This is the core of a toy's gearbox, with a gear train on each face. The second face is the first, turned half round about the vertical.

Datum: wheel axle (rearward, up) and the mid-plane (outward), in mm.
- Pins, 2 mm: 22 long at (9.79, 4.56) and (-2.47, 10.26), 12 long at (20.84, 4.56), all ending at 20.3; 12 long at (±7.55, 20), ending at 17.
- Their gears start at 2.7, 6.6, 12.5 and 9.7. The second is pushed inward with 2 N.
- Axle gear: radius 8.6, from 3.2 to 6.2. Bush 4 x 2, from 1.
- Crank bores: at (0, 20) and (±15.1, 20), tapering from 3.63 at 9.7 to 3.45 at 18.2.
- Motor: 20.1 high, 15.1 wide, 25 long, boss 6.1, at (30.85, 5.44), front at 10.2, inserted from the other face.
- Covers at ±20; 2.3 mm screws at (±34.5, 18.8), (-16, -0.5).

Stay within 28.3 up, 41 fore and aft, and 11 below the axle. More than 8.8 fore or aft of the axle, the toy's floor lies 6.8 below it; stay above that. Make 100,000 yearly.

One moulding holds both trains, so no joint between two halves can upset the gear centres. A 1.2 mm web on the mid-plane divides it, and each face is cored from its own side. The walls taper from about 1.55 mm at the web to 1.2 mm at the rim, and are 0.2 mm thinner under the axle gear.

ABS is stiff, shrinks little and grips pressed pins. Their holes are 1.97 mm and hold each pin over at least 4 mm. The cranks turn on moulded 3.3 mm spigots.

The clutch pin's boss must stop short, because the axle gear's teeth would brush its edge. Two 1.8 mm studs outside that gear carry the clutch's thrust instead.

Each motor pocket crosses the web and ends in a 1.5 mm wall. The underside follows a 10.4 mm radius round the axle.

The part in build123d (millimetres):

```python
"""Gearbox frame: x runs rearward, y up and z outward; the origin is on the mid-plane, 12 mm below the wheel axle."""

import math
from build123d import *

ON = True
WALL = 1.4
DRAFT = 1.0
FINE_DRAFT = 0.6  # bosses, spigots and screw holes; the case and its pockets have 0.55
CORNER, ROOT = 0.7, 0.4  # radii of inside corners between walls, and at the roots of ribs and bosses
PILOT = 1.8
BOSS = 4.4
PIN_TIGHT_IN_ABS = 1.97
SPLIT_Z = 32
MODULE = 0.5
MESH_PLAY = 0.05
PINION, FIRST, FIRST_PINION, SECOND, SECOND_PINION = (8, 0.4), (32, -0.4), (10, 0.35), (34, -0.35), (10, 0.35)  # teeth, profile shift
WHEEL_GEAR, WHEEL_PINION, CLUTCH, CLUTCH_OUT, CRANK, IDLER = (33, -0.35), (14, 0.25), (28, -0.25), (20, 0.3), (20, -0.3), (10, 0.3)
WHEEL_D = 24


def polar(origin, distance, angle):
    return origin[0] + distance * math.cos(math.radians(angle)), origin[1] + distance * math.sin(math.radians(angle))


def centres(a, b):
    return MODULE * (a[0] + b[0]) / 2 + MESH_PLAY


AXLE_AT = (0, WHEEL_D / 2)
SECOND_AT = polar(AXLE_AT, centres(SECOND_PINION, WHEEL_GEAR), 25)
FIRST_AT = polar(SECOND_AT, centres(FIRST_PINION, SECOND), 0)
MOTOR_AT = polar(FIRST_AT, centres(PINION, FIRST), 5)
CRANK_RISE, CLUTCH_REACH = SPLIT_Z - AXLE_AT[1], centres(WHEEL_PINION, CLUTCH)
CLUTCH_AT = polar(AXLE_AT, CLUTCH_REACH, 90 + math.degrees(math.acos((CLUTCH_REACH**2 + CRANK_RISE**2 - centres(CLUTCH_OUT, CRANK) ** 2) / (2 * CLUTCH_REACH * CRANK_RISE))))
IDLERS_AT = [(k * centres(CRANK, IDLER), SPLIT_Z) for k in (-1, 1)]
CRANKS_AT = [(2 * k * centres(CRANK, IDLER), SPLIT_Z) for k in (-1, 0, 1)]
WHEEL_GEAR_X = (3.2, 6.2, 9.2)
CLUTCH_X = (6.6, 9.1, 9.5)
SECOND_X = (2.7, 6.7, 13.1, 15.6)
FIRST_X = (12.5, 16.2, 18.7)
IDLER_X = (9.7, 14.4)
END_PLAY = 0.2
MOTOR_X = 10.2
MOTOR_D = 20.1
MOTOR_FLATS = 15.1
MOTOR_BOSS = 6.1
CASE_X = 20
CASE_WEB = 0.6
CASE_WALL = 1.55
CASE = [(0, 1.6, ON), (4.6, 2.65, ON), (8.2, 5.6), (40.2, 5.6), (40.2, 29.2), (23.2, 29.2), (23.2, 36.5), (20.4, 39.4)]
CHAMBER = [(0, 2.95, ON), (4.2, 4, ON), (7.65, 7.15), (21.65, 7.15), (21.65, 35.85), (19.75, 37.85)]
COVER_SCREWS = [(-34.5, 30.8), (34.5, 30.8), (-16, 11.5)]
SPIGOT_D = 3.3
SPIGOT_X = 18
PIN_FOOT, FIRST_PIN_FOOT, IDLER_PIN_FOOT = -1.7, 8.3, 5
BUSH_D, BUSH_L, BUSH_SEAT, BUSHES_X, AXLE_HOLE = 4, 2, 3.95, (1, 18.5), 2.5
DOG_R = 3.2


def lean(height, angle=DRAFT):
    return abs(height) * math.tan(math.radians(angle))


def both(half):
    """A whole outline from its half."""
    return half + [(-x, *rest) for x, *rest in reversed(half) if x]


def rect(x0, x1, y0, y1):
    return [(x0, y0), (x1, y0), (x1, y1), (x0, y1)]


def inset(outline, distance):
    """The outline offset inward, with mitred corners."""
    sides = [Vector(b[0] - a[0], b[1] - a[1]) for a, b in zip(outline, outline[1:] + outline[:1])]
    hand = math.copysign(1, sum(p[0] * side.Y - p[1] * side.X for p, side in zip(outline, sides)))
    normals = [Vector(-side.Y, side.X).normalized() * hand for side in sides]
    moves = [(a + b) * distance / (1 + a.dot(b)) for a, b in zip(normals[-1:] + normals, normals)]
    return [(x + move.X, y + move.Y, *mark) for (x, y, *mark), move in zip(outline, moves)]


def facets(rings, curved=()):
    """A ruled loft through rings of points in space, with true planes where it can; curved: the places in a ring that lie on curves."""
    count = len(rings[0])
    corners = [k for k in range(count) if k not in curved]
    runs = [[k % count for k in range(a, b + 1)] for a, b in zip(corners, corners[1:] + [corners[0] + count])]
    rings = [[Vector(p) for p in ring] for ring in rings]
    rims = [[Edge.make_spline([ring[k] for k in run], parameters=list(range(len(run)))) if len(run) > 2 else Edge.make_line(ring[run[0]], ring[run[1]]) for run in runs] for ring in rings]
    faces = [Face(Wire(rims[0])), Face(Wire(rims[-1]))]
    for lower, upper in zip(rims, rims[1:]):
        for run, low, up in zip(runs, lower, upper):
            a, b, c, d = low @ 0, low @ 1, up @ 1, up @ 0
            flat = len(run) == 2 and abs((c - a).cross(d - b).normalized().dot(b - a)) < 1e-7
            faces.append(Face(Wire.make_polygon([a, b, c, d])) if flat else Face.make_surface_from_curves(low, up))
    return Solid(Shell(faces))


def tiers(levels, plane=Plane.XY):
    """A loft through (height, outline) levels."""
    return facets([[plane.from_local_coords((x, y, z)) for x, y, *_ in outline] for z, outline in levels], [k for k, p in enumerate(levels[0][1]) if len(p) > 2])


def pad(outline, z0, z1, draft=DRAFT, plane=Plane.XY):
    """The outline at z0, extruded to z1 with draft."""
    return tiers([(z0, outline), (z1, inset(outline, lean(z1 - z0, draft)))], plane)


def sharp_edges(solid, way=1, least=25):
    """The edges at which its faces meet in an inside (1) or outside (-1) corner that turns by least degrees or more."""
    sides, found = {}, ShapeList()
    for face in solid.faces():
        for edge in face.edges():
            sides.setdefault(edge, []).append(face)
    for edge, faces in sides.items():
        at = edge @ 0.5
        m, n = faces[0].normal_at(at), faces[-1].normal_at(at)
        if m.get_angle(n) > least and faces[0].distance_to(at + (n - m * m.dot(n)).normalized() * 0.03 * way) < 0.01:
            found.append(edge)
    return found


def pocket(outline, mouth, floor, draft=DRAFT, radius=CORNER):
    """A pad whose floor and corners are rounded."""
    tool = pad(outline, mouth, floor, draft)
    return tool.fillet(radius, [edge for edge in sharp_edges(tool, -1) if abs(edge.center().Z - mouth) > 0.01])


def rooted(solid, level, radius=ROOT, plane=Plane.XY):
    """A rib or boss that rises from a flat wall at that level, with a fillet round its root."""
    box = plane.to_local_coords(solid).bounding_box()
    sunk = -2 if box.center().Z > level else 2
    wall = pad(rect(box.min.X - 3, box.max.X + 3, box.min.Y - 3, box.max.Y + 3), level, level + sunk, 0, plane)
    joined = solid.fuse(wall)
    return joined.fillet(radius, [edge for edge in sharp_edges(joined) if abs(plane.to_local_coords(edge @ 0.5).Z - level) < 1e-4]).cut(wall).solid()


def post(at, d, z0, z1, draft=FINE_DRAFT, plane=Plane.XY):
    """A boss or core pin from z0 to its free end at z1, where it is d across."""
    base = Plane(plane.from_local_coords((at[0], at[1], z0)), plane.x_dir, plane.z_dir * math.copysign(1, z1 - z0))
    return Solid.make_cone(d / 2 + lean(z1 - z0, draft), d / 2, abs(z1 - z0), base) if draft else Solid.make_cylinder(d / 2, abs(z1 - z0), base)


def bore(at, d, z0, z1, plane=Plane.XY):
    return post(at, d, z0, z1, 0, plane)


def pilot(at, mouth, end, plane=Plane.XY):
    """The tapered hole in which a screw cuts its thread."""
    return post(at, PILOT - lean(end - mouth, FINE_DRAFT), mouth, end, plane=plane)


def cut(*tools):
    add(list(tools), mode=Mode.SUBTRACT)


def motor_pocket(wall=0.0):
    (y, z), grow = MOTOR_AT, 0.05 + wall + lean(MOTOR_X + CASE_X + 1, 0.55)
    return pocket(rect(y - MOTOR_FLATS / 2 - grow, y + MOTOR_FLATS / 2 + grow, z - MOTOR_D / 2 - grow, z + MOTOR_D / 2 + grow), -CASE_X - 1, MOTOR_X + wall, 0.55, CORNER + wall)


def bush_seat(mouth, floor):
    return bore(AXLE_AT, BUSH_SEAT, mouth, floor).fuse(post(AXLE_AT, BUSH_SEAT, mouth, mouth + math.copysign(0.3, floor - mouth), 30))


twice = lambda solid: [solid, solid.rotate(Axis.Y, 180)]
deep = lambda outline, floor: pocket(inset(outline, -lean(CASE_X + 1 - CASE_WEB, 0.55)), CASE_X + 1, floor, 0.55)
boss = lambda at, d, top: twice(rooted(post(at, d, 0, top), CASE_WEB))
along = lambda edges: [edge for edge in edges if abs((edge % 0.5).Z) > 0.9]
studs = [polar(CLUTCH_AT, DOG_R, a) for a in (20, 185)]  # take the clutch spring's thrust
seats = [(SECOND_AT, SECOND_X[0], PIN_FOOT), (CLUTCH_AT, WHEEL_GEAR_X[0] - 0.2, PIN_FOOT), (FIRST_AT, FIRST_X[0], FIRST_PIN_FOOT), *[(at, IDLER_X[0], IDLER_PIN_FOOT) for at in IDLERS_AT]]
with BuildPart(mode=Mode.PRIVATE) as half:
    add(pad(both(CASE), 0, CASE_X, 0.55))
    fillet(along(sharp_edges(half.part, -1)), CORNER + WALL)
    add([post(at, BOSS - 0.2, 0, CASE_X) for at in COVER_SCREWS[:2]])
    fillet(along(sharp_edges(half.part)), CORNER)
with BuildPart() as frame:
    add(twice(half.part))
    cut(*twice(deep(both(CHAMBER), CASE_WEB)), *twice(deep(rect(19, CASE[3][0] - CASE_WALL, CHAMBER[3][1] + 0.1, CASE[4][1] - CASE_WALL), MOTOR_X + 1.5)))
    for at, face, foot in seats:  # gear pins
        add(boss(at, 4, face - END_PLAY) + (twice(rooted(post(at, 4, 0, foot - 1.1), -CASE_WEB)) if foot < 0 else []))
        cut(*twice(bore(at, PIN_TIGHT_IN_ABS, face, foot)))
    add([solid for at in CRANKS_AT for solid in boss(at, SPIGOT_D, SPIGOT_X)] + [solid for at in studs for solid in boss(at, 1.8, CLUTCH_X[0])])
    add(boss(AXLE_AT, BUSH_D + 2.4, BUSHES_X[0] + BUSH_L) + boss(COVER_SCREWS[2], BOSS - 0.2, CASE_X))
    cut(*twice(bush_seat(BUSHES_X[0] + BUSH_L, BUSHES_X[0])))
    cut(*[solid for at in COVER_SCREWS for solid in twice(pilot(at, CASE_X, CASE_X - 10))])
    cut(*twice(motor_pocket()), *twice(bore(MOTOR_AT, MOTOR_BOSS + 0.1, MOTOR_X - 1, MOTOR_X + 2)), bore(AXLE_AT, AXLE_HOLE, -4, 4))

result = frame.part
```
